This slide carries a grinding spindle up and down a portal over 120 mm; a machine has a left and a right one, alike, which makes 80 a year. The datum lies midway between the guide rails, in the plane of spindle and feed screw, level with the lower ends of the guide blocks: four blocks with M8 threads 40 × 40 mm apart centre at ±350 mm, 48.5 and 251.5 mm high, their faces 20 mm from that plane, in front of it on one portal and behind it on the other. The spindle, 180 mm in diameter, goes in from above at −97.5 mm, hangs by a 220 mm flange at 245 mm with six M8 screws on 202 mm, and blows out air at 108 mm; the ball nut, with a 50 mm body and four M8 screws on 65 mm, sits at +85 mm with its flange at 300 mm. Two inductive sensors on the portal, 306 mm from the middle on the spindle's side, end 2 mm short of the slide's face; at the ends of the stroke they find the edges of its pad, which must lie 12 and 288 mm high. The wheel pushes up with 300 N, up to 230 mm sideways from the screw.

The wheel's push twists the slide with 300 × 0.23 = 69 Nm, which the guide blocks, 203 mm apart in height, take as a pair of forces of 69 / 0.203 = 340 N. The part must pass this on without bending, so it is sand cast in grey iron GJL-300 as two barrels on a 30 mm web, with a 22 mm flange above and below.

The spindle sits in two bored lengths of 40 mm. Between them the bore opens to 204 mm, which saves fine boring and collects the spindle's spent air; a 30 mm cross hole lets it out. A recess 224 mm wide takes the flange, so the spindle lifts out upward.

The pads for the guide blocks are machined on both faces to 40 mm. Turned round, the same casting fits the other portal, and one pattern is saved. Pads and bores are cut in one holding to keep the spindle parallel to its rails.

The model, in build123d:

```python
"""Spindle holder."""

from functools import cache
from math import cos, radians, sin, tan
from build123d import *

CUT = Mode.SUBTRACT
SIDES = (-1, 1)  # left, right
MIDDLE = [(0, 0)]


def polar(r, angle, about=(0, 0)):
    return about[0] + r * cos(radians(angle)), about[1] + r * sin(radians(angle))


def circle(d, n, start=0, about=(0, 0)):
    """n places on a bolt circle."""
    return [polar(d / 2, start + 360 * k / n, about) for k in range(n)]


def grid(us, vs):
    return [(u, v) for u in us for v in vs]


def pair(pitch, about=0):
    return about - pitch / 2, about + pitch / 2


def four(w, h, about=(0, 0)):
    return grid(pair(w, about[0]), pair(h, about[1]))


def rect(w, h, r=0, about=(0, 0)):
    (u0, u1), (v0, v1) = pair(w, about[0]), pair(h, about[1])
    return [(u0, v0, r), (u1, v0, r), (u1, v1, r), (u0, v1, r)]


def both_halves(points):
    """The right half of an outline, closed by its mirror image."""
    return [*points, *[(-p[0], *p[1:]) for p in reversed(points)]]


METRIC = {4: (0.7, 4.5, 7, 3, 8), 5: (0.8, 5.5, 8.5, 4, 10), 6: (1, 6.6, 10, 5, 11), 8: (1.25, 9, 13, 6, 15),
          10: (1.5, 11, 16, 8, 18), 12: (1.75, 13.5, 18, 10, 20), 16: (2, 17.5, 24, 14, 26)}
CAST_STOCK = 4
CHUCK_TOP = 1000
SPINDLE_X = -97.5
SCREW_X = 85
RAIL_X = 350
WHEEL_Z = CHUCK_TOP + 20
SPINDLE = 180
SPINDLE_FLANGE = 220
SPINDLE_FLANGE_Z = (475, 500)
SPINDLE_VENTS_Z = (218, 338)  # between the journals, and from the motor's room over the upper one
SPINDLE_HOLES = circle(202, 6, 30)
HOLDER_Z, HOLDER_HIGH, HOLDER_WEB, HOLDER_SEAT = 1250, 300, 40, 40
HOLDER_BARREL, HOLDER_CUP, HOLDER_LEDGE = 250, SPINDLE_FLANGE + 4, WHEEL_Z + SPINDLE_FLANGE_Z[0] - HOLDER_Z
HOLDER_EDGE, HOLDER_PADS, NUT_SEAT = 12, (296, RAIL_X + 35), 50
BLOCK_LONG = 97
BLOCK_HOLES = four(40, 40)
BLOCKS = grid(pair(2 * RAIL_X), (BLOCK_LONG / 2, HOLDER_HIGH - BLOCK_LONG / 2))
NUT_HOLES = circle(65, 4, 45)
WAYS = {"+X": (1, 0, 0), "-X": (-1, 0, 0), "+Y": (0, 1, 0), "-Y": (0, -1, 0), "+Z": (0, 0, 1), "-Z": (0, 0, -1)}


def across(axis, at):
    return {"X": Plane.YZ.offset(at), "Y": Plane.XZ.offset(-at), "Z": Plane.XY.offset(at)}[axis]


def spots(way, at, points):
    """Places on a face that looks that way, each with its z out of the face."""
    return [Location(Plane(across(way[1], at).from_local_coords(tuple(p)), z_dir=WAYS[way])) for p in points]


def outline(axis, at, points):
    corners = []
    for before, here, after in zip(points[-1:] + points[:-1], points, points[1:] + points[:1]):
        p, r = Vector(here[:2]), here[2] if len(here) > 2 else 0
        a, b = (Vector(before[:2]) - p).normalized(), (Vector(after[:2]) - p).normalized()
        half = radians(a.get_angle(b)) / 2
        if r > 0:
            corners.append([p + a * r / tan(half), p + (a + b).normalized() * (r / sin(half) - r), p + b * r / tan(half)])
        else:
            corners.append([p - a * r, p - b * r] if r else [p])
    with BuildSketch(across(axis, at)) as sketch:
        with BuildLine():
            for corner, following in zip(corners, corners[1:] + corners[:1]):
                if len(corner) == 3:
                    ThreePointArc(*corner)
                elif len(corner) == 2:
                    Line(*corner)
                if (following[0] - corner[-1]).length > 1e-6:
                    Line(corner[-1], following[0])
        make_face()
    return sketch.sketch


def prism(axis, start, end, points, mode=Mode.ADD):
    extrude(outline(axis, start, points), amount=end - start, dir=WAYS["+" + axis], mode=mode)


def block(xs, ys, zs, mode=Mode.ADD):
    with Locations(tuple(sum(span) / 2 for span in (xs, ys, zs))):
        Box(*(abs(b - a) for a, b in (xs, ys, zs)), mode=mode)


def boss(axis, start, end, d, points=MIDDLE, mode=Mode.ADD):
    with Locations(*spots("+" + axis, (start + end) / 2, points)):
        Cylinder(d / 2, abs(end - start), mode=mode)


def bore(axis, start, end, d, points=MIDDLE):
    boss(axis, start, end, d, points, CUT)


@cache
def step_drill(*steps):
    with BuildPart() as tool:
        for d, depth in steps:
            Cylinder(d / 2, depth, align=(Align.CENTER, Align.CENTER, Align.MAX))
    return tool.part


def drilled(places, *steps):
    """Holes down each place's z, in steps of diameter and depth."""
    tool = step_drill(*steps)
    with Locations(*places):
        add(tool, mode=CUT)


def tapped(m, depth, pitch=None, core=0):
    """The steps of a tapped hole, drilled three pitches deeper than the thread or on to the depth core."""
    pitch = pitch or METRIC[m][0]
    return (m, depth), (round(m - pitch, 1), core or depth + 3 * pitch)


def tap(way, at, points, m, depth, pitch=None, core=0):
    drilled(spots(way, at, points), *tapped(m, depth, pitch, core))


def clear(way, at, points, m, depth, sink=0):
    """Clearance holes, counterbored by sink."""
    drilled(spots(way, at, points), (METRIC[m][1], depth), *[(METRIC[m][4], sink)] * bool(sink))


def shifted(points, about):
    return [(about[0] + u, about[1] + v) for u, v in points]


def holder_casting():
    """Two barrels on a web with a flange above and below; alike on both faces, so that it serves either portal."""
    spindle, screw, (pad, end) = (SPINDLE_X, 0), (SCREW_X, 0), HOLDER_PADS
    low, high, flange = HOLDER_EDGE, HOLDER_HIGH - HOLDER_EDGE, 22
    with BuildSketch(Plane.XY.offset(low)) as web:
        Rectangle(2 * end, HOLDER_WEB - 10)
        for at, d in ((spindle, HOLDER_BARREL), (screw, NUT_SEAT + 40)):
            with Locations(at):
                Circle(d / 2)
        fillet(web.vertices().filter_by_position(Axis.X, -pad, pad), 6)
    with BuildPart() as part:
        extrude(web.sketch, amount=high - low)
        for z in (low, high - flange):
            prism("Z", z, z + flange, both_halves([(150, -62, 60), (pad, -17), (pad, 17), (150, 62, 60)]))
        for side in SIDES:
            prism("Y", *pair(HOLDER_WEB + 2 * CAST_STOCK), rect(end - pad, high - low, 0, (side * (pad + end) / 2, HOLDER_HIGH / 2)))
        for at, outside, inside, way, end in ((spindle, HOLDER_BARREL, SPINDLE, "-Z", -CAST_STOCK), (screw, NUT_SEAT + 40, NUT_SEAT, "+Z", HOLDER_HIGH + CAST_STOCK)):
            boss("Z", -CAST_STOCK, HOLDER_HIGH + CAST_STOCK, outside, [at])
            with Locations(*spots(way, end, [at])):  # cored, with a lead-in
                CounterSinkHole(inside / 2 - CAST_STOCK, inside / 2 + CAST_STOCK + 2, counter_sink_angle=90)
        bore("Z", HOLDER_SEAT, HOLDER_LEDGE - HOLDER_SEAT, SPINDLE + 24, [spindle])
        bore("Z", HOLDER_LEDGE + CAST_STOCK, HOLDER_HIGH + CAST_STOCK, HOLDER_CUP - 2 * CAST_STOCK, [spindle])
        bore("Y", *pair(HOLDER_BARREL), 30, [(SPINDLE_X, WHEEL_Z + SPINDLE_VENTS_Z[1] - HOLDER_Z)])  # lets the spindle's spent air out
        prism("Y", *pair(HOLDER_WEB), rect(100, 140, 30, (215, HOLDER_HIGH / 2)), CUT)
    return part.part


@cache
def make_spindle_holder():
    """The spindle hangs by its flange in two seats. It lifts out past the bridge that carries the feed screw, once the wheel's mount, 250 mm wide, is off its lower end."""
    spindle, screw = (SPINDLE_X, 0), (SCREW_X, 0)
    with BuildPart() as part:
        add(holder_casting())
        block(pair(1400), pair(1400), (0, HOLDER_HIGH), Mode.INTERSECT)
        for end, face in grid(SIDES, SIDES):
            block([end * x for x in HOLDER_PADS], (face * HOLDER_WEB / 2, face * HOLDER_WEB), (0, HOLDER_HIGH), CUT)
        bore("Z", 0, HOLDER_HIGH, SPINDLE, [spindle])
        bore("Z", HOLDER_LEDGE, HOLDER_HIGH, HOLDER_CUP, [spindle])
        bore("Z", 0, HOLDER_HIGH, NUT_SEAT, [screw])
        clear("-Y", -HOLDER_WEB / 2, [p for at in BLOCKS for p in shifted(BLOCK_HOLES, at)], 8, HOLDER_WEB)
        tap("+Z", HOLDER_LEDGE, shifted(SPINDLE_HOLES, spindle), 8, 18)
        tap("+Z", HOLDER_HIGH, shifted(NUT_HOLES, screw), 8, 16)
    return part.part


result = make_spindle_holder()
```
